A breaker hammer on a rover only strikes while its chisel is pushed back against the anvil. Two elastic cords, one above the chisel and one below, are to do that pushing. Each cord needs a piece that passes its pull to the chisel.

- Chisel: a 28 mm hexagon. A forged shoulder, 44 mm across, ends where these pieces begin, on the side toward the hammer.
- Cords: 11 mm thick, 300 N each, held 31 mm from the chisel's axis. They come from the hammer at a slant to the chisel: the upper at about 17°, the lower at about 43°, from one side. Each ends in a knot on the side away from the hammer.
- The pieces ride on the chisel through 15 mm strokes, 1,300 times a minute.
- They must go on and come off with the chisel in the hammer.
- Stone chips, dust and wet; four a year.

A loose ring slipped over the point would drop off whenever the cords are untied, so each piece is half a collar, and the two clamp round the hexagon. The split runs through two of its corners, so each half covers three flats and comes straight on. A 2 mm gap between the halves lets the screws grip.

Each half has an ear on both sides with a 6.6 mm hole for an M6 screw, 26 mm from the axis. The plate is 12 mm thick, which leaves 2.7 mm either side of that hole. The cord passes a 12 mm eye, 31 mm from the axis, and its knot pulls the collar onto the forged shoulder. The grip therefore need not carry the pull.

S355 stands stone chips and shock. The outline, hexagon and eye are laser-cut in one go; only the screw holes are drilled. The laser alone would leave the eye's rims sharp, and the slanting cord and its knot bear on them at every stroke, so they would cut it. Both rims are rounded to a 2 mm radius before painting; the knot must be well over the 16 mm mouth that this leaves. Black paint covers it.

The part in CadQuery (millimetres):

```python
"""Chisel collar. One of two halves round the chisel's hexagon; the lanyard in its eye and each blow press it onto the forged shoulder."""

import math

import cadquery as cq

SPLIT = 1
CHISEL_AF = 28
COLLAR_T = 12
COLLAR_SCREW = 26
COLLAR_EAR = 13
COLLAR_EYE = 31
CORD_D = 11
EYE_RIM_R = 2  # sharp rims would cut the cord
CLEAR = {3: 3.4, 4: 4.5, 5: 5.5, 6: 6.6, 8: 9, 10: 11, 12: 13}
SIDES = (-1, 1)

x = COLLAR_SCREW + 7
rim = [(x, SPLIT), (x, COLLAR_EAR), (18, COLLAR_EAR), (16, COLLAR_EYE + 16)]

collar = (
    cq.Workplane("XY")
    .polyline(rim + [(-px, py) for px, py in rim[::-1]])
    .close()
    .extrude(COLLAR_T)
)
collar = collar.edges("|Z").filter(lambda e: abs(e.Center().y - COLLAR_EAR) < 0.01).fillet(2)
collar = collar.edges("|Z and >Y").fillet(14)

hexagon = cq.Workplane("XY").polygon(6, CHISEL_AF / math.cos(math.pi / 6)).extrude(COLLAR_T)
eye = cq.Workplane("XY").center(0, COLLAR_EYE).circle((CORD_D + 1) / 2).extrude(COLLAR_T)
collar = collar.cut(hexagon).cut(eye)

collar = (
    collar.edges("%CIRCLE")
    .filter(lambda e: abs(e.radius() - (CORD_D + 1) / 2) < 0.01)
    .fillet(EYE_RIM_R)
)

screws = (
    cq.Workplane("XZ")
    .pushPoints([(s * COLLAR_SCREW, COLLAR_T / 2) for s in SIDES])
    .circle(CLEAR[6] / 2)
    .extrude(-COLLAR_EAR)
)

result = collar.cut(screws)
```
